A valve stem turns a quarter turn while it pushes on a plastic button that should stand still. This pin goes between them. The button's top is zero.

- Button: polyimide, 15.5 mm across.
- The stem's end face is at 3.4 mm. It has a central hole of 5.2 mm, 6.5 mm deep.
- Two disc springs in series, 10 mm outside and 5.2 mm inside, fill the 1.4 mm below the stem. They need centring and a flat seat for their outer edge. Flattened, they measure 1 mm.
- All of it passes through a thread with a 10.8 mm core.
- Thrust: up to 270 N, greased, in air.
- Quantity: 300 a year.

Rubbing has to happen at one chosen place, with as little drag as possible. A pivot 4 mm across touches the button, so friction acts at a mean radius of only 1.3 mm. At a friction of 0.12 and 270 N that is about 0.04 Nm. The pressure is 270 / 12.6 = 21 MPa.

Above the pivot a 10.4 mm collar carries the springs' 10 mm edge and still passes the 10.8 mm thread core. Its top is at 2 mm, which leaves the springs their 1.4 mm.

The 5 mm shank centres the springs and runs on into the stem's hole. It is 7 mm long, so even with flat springs it enters 6 mm and can't touch the bottom.

I turn it from 420 and harden it against wear. With 0.2 mm of play round the shank, it needs no grinding afterwards.

The part in CadQuery (millimetres):

```python
"""Thrust pin."""

import cadquery as cq

CHAMFER = 0.5
PIVOT_D, PIVOT_H = 4, 0.5  # so small that it slips on the button, which stands still
THRUST_D, THRUST_Z, MANDREL_D, THRUST_L = 10.4, 2, 5, 9

pin = (
    cq.Workplane("XZ")
    .polyline([
        (0, 0),
        (PIVOT_D / 2, 0),
        (PIVOT_D / 2 + PIVOT_H, PIVOT_H),
        (THRUST_D / 2, PIVOT_H),
        (THRUST_D / 2, THRUST_Z),
        (MANDREL_D / 2, THRUST_Z),
        (MANDREL_D / 2, THRUST_L),
        (0, THRUST_L),
    ])
    .close()
    .revolve(360, (0, 0, 0), (0, 1, 0))
    .faces(">Z")
    .edges()
    .chamfer(CHAMFER)
)

result = pin
```
